When a server slide is right out, this spring piece on the inner member must jump out before a stop tab of the intermediate member and keep the slide from running back, until a button on it is pressed. From the rearmost of two 2.1 mm holes, 8 mm apart along the inner web, the tab's front face then lies 57 mm back; the intermediate web is 9.6 mm from the inner one, and the tab stands 2 mm up from it between horns 9.8 mm apart. The button has two 1.8 mm studs, 5 mm apart along the slide, centred about 32 mm behind that hole; endwise load may reach 310 N, pressing should take under 30 N, and 200,000 are made a year.

It has to be a soft spring sideways and a strut endwise. I use hard 301 stainless strip, 0.8 mm thick and 9 wide, which passes between the horns with 0.4 mm on each side.

A flat foot 18 mm long carries the two holes. A bend of about 12° with a 3.2 mm radius then sends a 50 mm arm across the gap. With a bend of about 10° its tip would just reach the opposite web, and touch it without pressing on it, so the bend is 2° sharper. That is 1.7 mm at the tip, which then presses on the web with about 3 N. The model shows the leaf free, as it is made. Coming out, the slope rides over the tab; the tip then springs out about 1 mm before it and bears on the full 0.8 mm thickness.

To clear the tab, the tip must be lifted 2 mm off the web, and is then flexed 2 + 1.7 = 3.7 mm from the shape it was made to. I estimate 20 N at the button to lift it, which gives 20 × 26 / 0.96 = 542 MPa at the bend, low for hard strip. Buckling is estimated at 420 N or more, against 310; both figures are to be tested.

The model, in CadQuery:

```python
"""Lock leaf, drawn free, as it is bent, not as it sits in the closed gap between the webs.

x runs back from the start of the bend, 6 mm behind the rearmost rivet hole; z runs from the inner web toward the intermediate one.
"""

from math import atan, cos, degrees, radians, sin
import cadquery as cq

OPENING = 450.85
CHASSIS = 424
CHASSIS_GAP = 0.5
T = 1.5
INNER_T = 1.2
MIDDLE_BACK = -0.6
INNER_BACK = (CHASSIS - OPENING) / 2 + CHASSIS_GAP
INNER_FACE = INNER_BACK + INNER_T
LEAF_T, LEAF_R, LEAF_WIDTH, LEAF_RIVET = 0.8, 3.2, 9, 2
LEAF_RIVETS, LEAF_ROOT = (-14, -6), -18  # from where the leaf begins to flex
LOCK_ARM = 50
LOCK_SLANT = degrees(atan((MIDDLE_BACK - T - INNER_FACE - LEAF_T) / (LOCK_ARM - 0.3)))  # its tip rubs on the intermediate web
LEAF_PRELOAD = 2  # degrees that it is bent further than it sits, so that its tip presses on the web
BUTTON_X = 26
STUD = 1.8
STUD_PITCH = 5

BEND = radians(LOCK_SLANT + LEAF_PRELOAD)
SIN, COS = sin(BEND), cos(BEND)


def on_arm(along, radius):
    """Point (x, z) of the slanted arm: along it from the bend, at a radius from the bend's centre."""
    return along * COS + radius * SIN, LEAF_R + LEAF_T + along * SIN - radius * COS


# The bent strip, with its root corners rounded
leaf = (
    cq.Workplane("XZ")
    .moveTo(LEAF_ROOT, 0)
    .lineTo(0, 0)
    .tangentArcPoint(on_arm(0, LEAF_R + LEAF_T), relative=False)
    .lineTo(*on_arm(LOCK_ARM, LEAF_R + LEAF_T))
    .lineTo(*on_arm(LOCK_ARM, LEAF_R))
    .lineTo(*on_arm(0, LEAF_R))
    .tangentArcPoint((0, LEAF_T), relative=False)
    .lineTo(LEAF_ROOT, LEAF_T)
    .close()
    .extrude(LEAF_WIDTH / 2, both=True)
    .edges("|Z")
    .fillet(1.5)
)

rivet_holes = (
    cq.Workplane("XY")
    .pushPoints([(x, 0) for x in LEAF_RIVETS])
    .circle((LEAF_RIVET + 0.1) / 2)
    .extrude(2 * LEAF_T, both=True)
)

# The button's stud holes, square to the arm
seat_x, seat_z = on_arm(BUTTON_X, LEAF_R)
button_seat = cq.Plane(origin=(seat_x, 0, seat_z), xDir=(COS, 0, SIN), normal=(-SIN, 0, COS))
stud_holes = (
    cq.Workplane(button_seat)
    .rarray(STUD_PITCH, 1, 2, 1)
    .circle(STUD / 2 + 0.05)
    .extrude(2 * LEAF_T, both=True)
)

result = leaf.cut(rivet_holes).cut(stud_holes)
```
